Fuel at 1,600 bar, with peaks of 2,000, crosses from a pump's cylinder head into its steel housing, and this part seals the joint for the engine's life without any soft material. It lies in a seat in the housing, 8 mm in diameter and 2 mm deep measured from the joint face, with a passage of up to 5 mm in its floor; the head's flat steel face, with a 2.5 mm passage, closes the seat. The head's screws can spare 20 kN for this joint. The housing is cast 42CrMo4, tempered to 850 MPa; the head is 16MnCr5, a case-hardening steel. Three go into each pump, 600,000 a year.

Metal seals against metal only if one face is pushed past yield along a closed line. The ring therefore carries a narrow land on each side, 6.35 to 6.55 mm in diameter. The tempered housing yields to a land at about 2,500 MPa, so these 2 mm² begin to mark it at about 5 kN. The head's face must be kept free of case under the ring: at some 60 HRC it would be harder than the lands and wouldn't take them.

The ring is 2.1 mm high in a 2 mm seat, so the lands must be pressed in by 0.1 mm in all before the head meets the housing. The bevels, which end at 4.2 and 7.8 mm, widen each land as it sinks, and that is why it starts only 0.1 mm wide. Fully in, at 0.05 mm depth, it covers 5.8 mm² and needs about 17 kN, even in a head core of 1,000 MPa. A land from 6.1 to 6.8 mm would cover 10.3 mm² there and ask for 26 kN in the housing, 6 kN more than the screws can spare. At 2,000 bar the fuel pushes back with at most 7.0 kN.

It is headed and pierced from 100Cr6 wire, hardened to 56 HRC so that the lands keep their shape, and ground on both faces, because the height decides the bite. The outside, 7.8 mm, centres it in the seat. Both sides are alike, so it can't be fitted upside down.

CAD program (CadQuery, mm):

```python
"""Bite ring."""

import cadquery as cq

DELIVERY_SEAT = (8, 2)

BITE, BITE_H = 0.05, DELIVERY_SEAT[1]  # the hardened ring is higher than its seat, and the head screws drive each land so far in
BITE_RING = [(2.1, 0.4), (3.175, -BITE), (3.275, -BITE), (3.9, 0.4), (3.9, BITE_H - 0.4), (3.275, BITE_H + BITE), (3.175, BITE_H + BITE), (2.1, BITE_H - 0.4)]  # lands 0.1 mm wide, as the bevels widen them on the way in

result = cq.Workplane("XZ").polyline(BITE_RING).close().revolve(360, (0, 0, 0), (0, 1, 0))
```
